This is the fixed inner length of a spraying drone's folding arm, between the centre body and the fold. Distances run outward from the aircraft's centre.

- Two clamp cradles, 35 mm bore and 9 mm wide, centred at 88 and 135 mm. A 4 mm dowel stands up into the tube at 88 mm.
- A foam bung, 34 mm across when free and 4 mm thick, fills the inner end from 78 mm.
- The landing leg's ring, 35.3 mm bore, is centred at 196.6 mm, with a 3.2 mm rivet from each side.
- The hinge's socket, 35.3 mm bore, has its floor at 350 mm. Four 3.2 mm rivets enter it at 316 mm, from above, below and both sides.

Two 4 mm power leads and a 3 mm signal lead run inside. The motor, at 750 mm, lifts with up to 150 N. Fertiliser and rinse water reach the outside. Make 1,200 a year, cheaply and light.

The clamps and sockets fix the outside at 35 mm, so the material and the wall are what remain to choose. The worst bending is where the outer cradle ends, 139.5 mm out: 150 N × 610 mm = 92 N m.

Drawn 7075-T6 tube with a 1.2 mm wall has a section modulus of 1,041 mm³, which gives 88 MPa, far below its yield. It weighs about 97 g. The 32.6 mm bore leaves the leads plenty of room and squeezes the bung.

Sawing to 272 mm fills the space from the bung's end to the socket's floor. The rest is drilling: a 4.1 mm hole underneath, 10 mm from the inner end, for the dowel, then 3.3 mm rivet holes at 118.6 and 238 mm. The leg's two holes lie at the sides, near the neutral axis for lift, so they cost little strength. Anodising protects the surface.

The part in CadQuery (millimetres):

```python
"""Inner tube, along +x from its inner end, which lies 78 mm out from the aircraft's centre; +z is up."""

import math
import cadquery as cq

SLIP = 0.1

TUBE_D, TUBE_WALL = 35, 1.2
TUBE_START = 78
FOLD_R = 360
CLAMP_R = (88, 135)
DOWEL_D = 4
RIVET_HOLE = 3.3
CUFF_RIVET = 44
TUBE_SEAT = 10
LEG_TOP = 139
LEG_R = LEG_TOP * math.sqrt(2)
INNER_LENGTH = FOLD_R - TUBE_SEAT - TUBE_START

cuff_x = FOLD_R - CUFF_RIVET - TUBE_START
leg_x = LEG_R - TUBE_START
clamp_x = CLAMP_R[0] - TUBE_START

tube = cq.Workplane("YZ").circle(TUBE_D / 2).circle(TUBE_D / 2 - TUBE_WALL).extrude(INNER_LENGTH)

# Rivet holes: the cuff's from all four sides, the leg's from both sides
upright_rivets = cq.Workplane("XY").pushPoints([(cuff_x, 0)]).circle(RIVET_HOLE / 2).extrude(TUBE_D, both=True)
side_rivets = cq.Workplane("XZ").pushPoints([(cuff_x, 0), (leg_x, 0)]).circle(RIVET_HOLE / 2).extrude(TUBE_D, both=True)

# Clamp's dowel hole, through the lower wall only
dowel = cq.Workplane("XY").pushPoints([(clamp_x, 0)]).circle((DOWEL_D + SLIP) / 2).extrude(-TUBE_D)

result = tube.cut(upright_rivets).cut(side_rivets).cut(dowel)
```
